This wheel turns the outermost of three drive shafts in a robot's forearm. It sits on a ground 60 mm seat that starts at the shaft's rear end, with an 8 mm key between 5 and 27 from that end and a sleeve's face at 30 to seat against. Its partner is a pinion of module 2 with 33 teeth, 90 mm away between centres and toothed from 2 behind the shaft's end to 18 in front of it. Another gear on an inner shaft stops 2 mm behind the end. The wheel carries 14 N m steadily and 34 at peak, at 2,130 rpm in semi-fluid grease, has to come off for service, and is needed 400 times a year.

A distance of 90 at module 2 asks for 90 teeth in all, so the wheel has 57. Its face is 16 wide, and the pinion's 20 covers it with 2 to spare at each side. At 34 N m the teeth carry 34 / 0.057 = 600 N, which gives a root stress of about 45 MPa.

The pitch line runs at 12.7 m/s, so wear and noise matter more than strength. I hob the wheel from 16MnCr5, case harden it and grind the bore, and the flanks are ground afterwards by an outside firm.

A hub 80 across carries on from the teeth to 30, where it meets the sleeve. The bore is 0.02 over the shaft, so the wheel slides on and off. The broached keyway takes the torque at about 27 MPa on the key, and an M4 set screw through the hub, a quarter turn from the key, holds the wheel endways.

CAD program (build123d, mm):

```python
"""Roll gear."""

import math
from collections import namedtuple
from build123d import *

STOCK = 3  # left on a casting's machined faces
SLIP = 0.02
X, Y, Z = Vector(1, 0, 0), Vector(0, 1, 0), Vector(0, 0, 1)


def facing(at, way, x=None):
    """A place whose z points along way."""
    return Location(Plane(origin=at, z_dir=way, x_dir=x or (Z if abs(way.X) > 0.9 else X)))


def polar(r, angle, centre=(0, 0)):
    return centre[0] + r * math.cos(math.radians(angle)), centre[1] + r * math.sin(math.radians(angle))


def rectangle(u0, u1, v0, v1, r=0):
    return [(u0, v0, r), (u1, v0, r), (u1, v1, r), (u0, v1, r)]


SIDE = {"x": lambda h: Plane.YZ.offset(h), "y": lambda h: Plane.XZ.offset(-h), "z": lambda h: Plane.XY.offset(h)}
WAY = {"x": X, "y": Y, "z": Z}


def segments(points):
    """The lines and arcs of a closed outline. A corner's third number is its radius, or, if negative, its chamfer."""
    ends = []
    for before, corner, after in zip([points[-1], *points], points, [*points[1:], points[0]]):
        c, r = Vector(*corner[:2]), corner[2] if len(corner) > 2 else 0
        a, b = (Vector(*before[:2]) - c).normalized(), (Vector(*after[:2]) - c).normalized()
        half = math.radians(a.get_angle(b)) / 2
        back = r / math.tan(half) if r > 0 else -r
        middle = [c + (a + b).normalized() * (r / math.sin(half) - r)] if r > 0 else []
        ends.append([c + a * back, *middle, c + b * back])
    out = []
    for this, following in zip(ends, [*ends[1:], ends[0]]):
        out += [s for s in (this, [this[-1], following[0]]) if (s[0] - s[-1]).length > 1e-5]
    return out


def wire(points):
    return Wire([Edge.make_line(*s) if len(s) == 2 else Edge.make_three_point_arc(*s) for s in segments(points)])


def sketch(axis, h, points):
    """An outline square to an axis: (y, z) across x, (x, z) across y, (x, y) across z."""
    return SIDE[axis](h) * Face(wire(points))


def pad(axis, lo, hi, points, edge=0, mode=Mode.ADD):
    """Extrudes an outline from lo to hi; edge rounds both rims."""
    solid = extrude(sketch(axis, lo, points), hi - lo, dir=WAY[axis], mode=Mode.PRIVATE).solid()
    add(rounded(solid, axis, edge), mode=mode)


def rounded(solid, axis, edge, parting=None):
    """Rounds the edges between a pad's two ends and its sides, but none that lies in the parting."""
    ends = [face for face in solid.faces() if abs(face.normal_at().dot(WAY[axis])) > 0.99]
    rims = [e for e in solid.edges() if any(e in face.edges() for face in ends) and not (parting and parting.contains(e @ 0.5))]
    return solid.fillet(edge, rims) if edge else solid


def spin(points, axis="z", centre=(0, 0), mode=Mode.ADD):
    """Revolves a section of (radius, place along the axis)."""
    origin, way = SIDE[axis](0).from_local_coords(centre), WAY[axis]
    out = Y if axis == "x" else -X
    revolve(Plane(origin, x_dir=out, z_dir=out.cross(way)) * Face(wire(points)), Axis(origin, way), mode=mode)


DRILL_POINT = 140
Seat = namedtuple("Seat", "place d high inner fit lead cored", defaults=(0, False, 0, False))  # a round recess or face above its floor
Flat = namedtuple("Flat", "place long wide high corner", defaults=(STOCK + 1, 0))  # a faced pad
Holes = namedtuple("Holes", "place spots d deep thread tap sink sunk fit flat fine point", defaults=(0, 0, 0, 0, False, False, 0, DRILL_POINT))  # fine: the pitch of a fine thread
Keyway = namedtuple("Keyway", "place long wide deep")
BackFace = namedtuple("BackFace", "place d inner high")  # the back of a flange, faced by a disc cutter from the side
METRIC = {3: (0.5, 2.5, 3.4, 5.5, 2.5, 6.5), 4: (0.7, 3.3, 4.5, 7, 3, 8), 5: (0.8, 4.2, 5.5, 8.5, 4, 10), 6: (1, 5, 6.6, 10, 5, 11), 8: (1.25, 6.8, 9, 13, 6, 15),
          10: (1.5, 8.5, 11, 16, 8, 18), 12: (1.75, 10.2, 13.5, 18, 10, 20), 16: (2, 14, 17.5, 24, 14, 26), 20: (2.5, 17.5, 22, 30, 17, 33), 24: (3, 21, 25, 36, 19, 40)}


def tapped(place, spots, size, thread):
    pitch, core = METRIC[size][:2]
    return Holes(place, spots, core, thread + math.ceil(2 * pitch), thread, size)


def cutter(cut):
    """What a feature takes away."""
    if isinstance(cut, Flat):
        return [cut.place * Solid.extrude(sketch("z", 0, rectangle(-cut.long / 2, cut.long / 2, -cut.wide / 2, cut.wide / 2, cut.corner)), Z * cut.high)]
    if isinstance(cut, Keyway):
        return [cut.place * Solid.extrude(sketch("z", 1, rectangle(-cut.long / 2, cut.long / 2, -cut.wide / 2, cut.wide / 2, cut.wide / 2)), -Z * (cut.deep + 1))]
    r = cut.d / 2
    if isinstance(cut, BackFace):
        section, spots = rectangle(cut.inner / 2, r, -cut.high, 0), [(0, 0)]
    elif isinstance(cut, Seat):
        mouth = [(r, cut.high - cut.lead), (r + cut.lead, cut.high)] if cut.lead else [(r, cut.high)]
        section, spots = [(cut.inner / 2, 0), (r, 0), *mouth, (cut.inner / 2, cut.high)], [(0, 0)]
    else:
        step, low = (cut.tap / 2, cut.thread) if cut.tap else (cut.sink / 2, cut.sunk)
        tip = r / math.tan(math.radians(cut.point / 2)) if cut.d <= 25 and not cut.flat else 0
        section = [(0, -cut.deep - tip), (r, -cut.deep), *([(r, -low), (step, -low), (step, 2)] if step else [(r, 2)]), (0, 2)]
        spots = cut.spots
    tool = Solid.revolve(Plane.XZ * Face(wire(section)), 360, Axis.Z)
    return [cut.place * Pos(*s) * tool for s in spots]


def machine(cuts):
    for kind in (Flat, Seat, BackFace, Keyway, Holes):
        if tools := [tool for cut in cuts if isinstance(cut, kind) for tool in cutter(cut)]:
            add(tools, mode=Mode.SUBTRACT)


Gear = namedtuple("Gear", "module teeth bore hub lo hi start end key screw shrink holes", defaults=(None, -SLIP, ()))
BACKLASH = 0.15


def gear_bore(g):
    return g.bore - g.shrink


def gear_cuts(g):
    return [tapped(facing((0, g.hub / 2, g.screw[2]), Y), [(0, 0)], g.screw[0], (g.hub - g.bore) / 2 + 2.5)] if g.screw else list(g.holes)


def gear_blank(g):
    tip, bore = g.module * (g.teeth + 2) / 2, gear_bore(g) / 2
    below = [(g.hub / 2, g.lo, -0.5), (g.hub / 2, g.start)] if g.lo < g.start else []
    above = [(g.hub / 2, g.end), (g.hub / 2, g.hi, -0.5)] if g.hi > g.end else []
    return [(bore, g.lo, -0.5), *below, (tip, g.start), (tip, g.end), *above, (bore, g.hi, -0.5)]


def gap_flanks(module, teeth):
    """The two involute flanks of the gap beside the tooth on +x, from foot to tip, and the corners of its root."""
    pitch, involute = module * teeth / 2, lambda a: math.degrees(math.tan(a) - a)
    base, root, tip = pitch * math.cos(math.radians(20)), pitch - 1.25 * module, pitch + 1.1 * module
    half = lambda r: 90 / teeth + math.degrees(BACKLASH / 2 / pitch) - involute(math.radians(20)) + involute(math.acos(min(base / r, 1)))
    at = lambda r, side: Vector(*polar(r, 180 / teeth + side * (half(r) if r > root else math.degrees(0.28 * module / root))))
    return [Edge.make_three_point_arc(at(root + 0.25 * module, s), at(pitch, s), at(tip, s)) for s in (1, -1)], [at(root, s) for s in (1, -1)]


def cut_teeth(module, teeth, lo, hi):
    (left, right), roots = gap_flanks(module, teeth)
    gap = Face(Wire([left, right, Edge.make_three_point_arc(left @ 1, (left @ 1 + right @ 1).normalized() * (left @ 1).length, right @ 1), Edge.make_line(left @ 0, roots[0]), Edge.make_line(right @ 0, roots[1]), Edge.make_line(*roots)]))
    add([Rot(0, 0, 360 * k / teeth) * Solid.extrude(Pos(0, 0, lo) * gap, Z * (hi - lo)) for k in range(teeth)], mode=Mode.SUBTRACT)


IN_GEAR = (4, 8, 22)  # set screws
R_GEAR = Gear(2, 57, 60, 80, 0, 30, 0, 16, (8, 33.3), IN_GEAR)
g = R_GEAR

with BuildPart() as gear:
    spin(gear_blank(g))
    cut_teeth(g.module, g.teeth, g.start, g.end)
    pad("z", g.lo, g.hi, rectangle(0, g.key[1], -g.key[0] / 2, g.key[0] / 2), mode=Mode.SUBTRACT)
    machine(gear_cuts(g))

result = gear.part
```
